Please design the housing that carries the rotor bearings of a surface cleaner and hangs them from its swivel body. Measure down from the body's flat seat.

Two 6202 bearings (15 x 35 x 11) lie between 4.8 and 29.8; above them a gland, 34.98 across, fills 0.3 to 4.8. Water pushes the spindle down with 1.26 kN, all of which reaches the lower outer ring. A circlip under that bearing is 1 mm thick and reaches 11 mm from the axis. Below it a 15 x 23 x 3 shaft seal must keep grit out.

The plastic hood's pad lies between this part and the body: 4 mm thick, with a 38.9 hole and, underneath, a groove 1 mm deep for a 56 x 1.5 O-ring. It mustn't carry the clamping force. Three M5 x 20 screws come from below into the body at radius 24. The rotor hub starts at 46.

Outdoor, wet, 8,000 a year.

The clamping force has to bypass the plastic, so a collar 4.2 mm long passes through the 4 mm pad and seats on the body. The 60 mm flange then stays 0.2 mm below the hood and squeezes the O-ring to 1.2 mm.

I forge the part as a cup in brass CW617N, then turn it from both ends and drill three 5.5 mm holes. Turning it all from bar would waste the difference between the 60 mm flange and the 38.5 mm barrel.

The 35 mm bore ends in a shoulder at 29.8 mm under the seat, with a 30 mm opening, so it touches only the bearing's outer ring. The wall above is 1.75 mm; 1.26 kN over 202 mm² is 6 MPa. A relief 1.7 mm deep clears the circlip. The shaft seal gets a 23 mm seat, 3.5 mm deep, against a 1 mm lip. The flange is 8.3 mm thick, which leaves the screws 7.5 mm of thread in the body.

CAD program (FreeCAD, mm):

```python
"""Bearing housing. z points up from the flange's upper face, 4.2 mm under the body's seat.

Constants that end in _Z are heights from the floor; the seat is at PAD_Z.
"""

import FreeCAD as App
import Part
from FreeCAD import Vector

WALL = 3
PANEL_Z = (85, 74.5)
PAD_T = 4
PAD_Z = PANEL_Z[0] - WALL + PAD_T
LOBES = 3
SCREW_AT = 24
SCREW_CLEAR = 5.5
BEARING_D = 35
BEARING_T = 11
END_PLAY = 0.3
SPACER_T = 3
HOUSING_D, HOUSING_FLANGE = 38.5, (60, 8.3)
HOUSING_COLLAR = PAD_T + 0.2  # seats on the swivel body, so that the screws clamp brass on brass
RELIEF_D, RELIEF_T = 30, 1.7
WIPER_D = 23
WIPER_SEAT = 3.5
WIPER_STOP = (19, 1)
GLAND_RIM = (BEARING_D - 0.02, 4.5)
HOUSING_Z, GLAND_Z = PAD_Z - HOUSING_COLLAR, PAD_Z - END_PLAY - GLAND_RIM[1]
UPPER_Z = GLAND_Z - BEARING_T
LOWER_Z = UPPER_Z - SPACER_T - BEARING_T
WIPER_Z = LOWER_Z - RELIEF_T - WIPER_STOP[1] - WIPER_SEAT


def turned(*points):
    """A profile of (diameter, z), revolved about z."""
    profile = [Vector(d / 2, 0, z) for d, z in points]
    face = Part.Face(Part.makePolygon(profile + profile[:1]))
    return face.revolve(Vector(0, 0, 0), Vector(0, 0, 1), 360)


foot, shoulder = WIPER_Z - HOUSING_Z, LOWER_Z - HOUSING_Z
housing = turned(
    # outside, from the foot up
    (HOUSING_D, foot),
    (HOUSING_D, -HOUSING_FLANGE[1]),
    (HOUSING_FLANGE[0], -HOUSING_FLANGE[1]),
    (HOUSING_FLANGE[0], 0),
    (HOUSING_D, 0),
    (HOUSING_D, HOUSING_COLLAR),
    # bearing bore, with its chamfered mouth
    (BEARING_D + 2 * 0.4, HOUSING_COLLAR),
    (BEARING_D, HOUSING_COLLAR - 0.4),
    (BEARING_D, shoulder),
    (RELIEF_D, shoulder),
    (RELIEF_D, shoulder - RELIEF_T),
    (WIPER_STOP[0], shoulder - RELIEF_T),
    # wiper seat, with a lead-in for the seal
    (WIPER_STOP[0], foot + WIPER_SEAT),
    (WIPER_D, foot + WIPER_SEAT),
    (WIPER_D, foot + 0.5),
    (WIPER_D + 0.6, foot),
)
screw = Part.makeCylinder(SCREW_CLEAR / 2, HOUSING_FLANGE[1], Vector(SCREW_AT, 0, -HOUSING_FLANGE[1]))
screws = [screw.rotated(Vector(0, 0, 0), Vector(0, 0, 1), i * 360 / LOBES) for i in range(LOBES)]

result = housing.cut(screws)
Part.show(result)
```
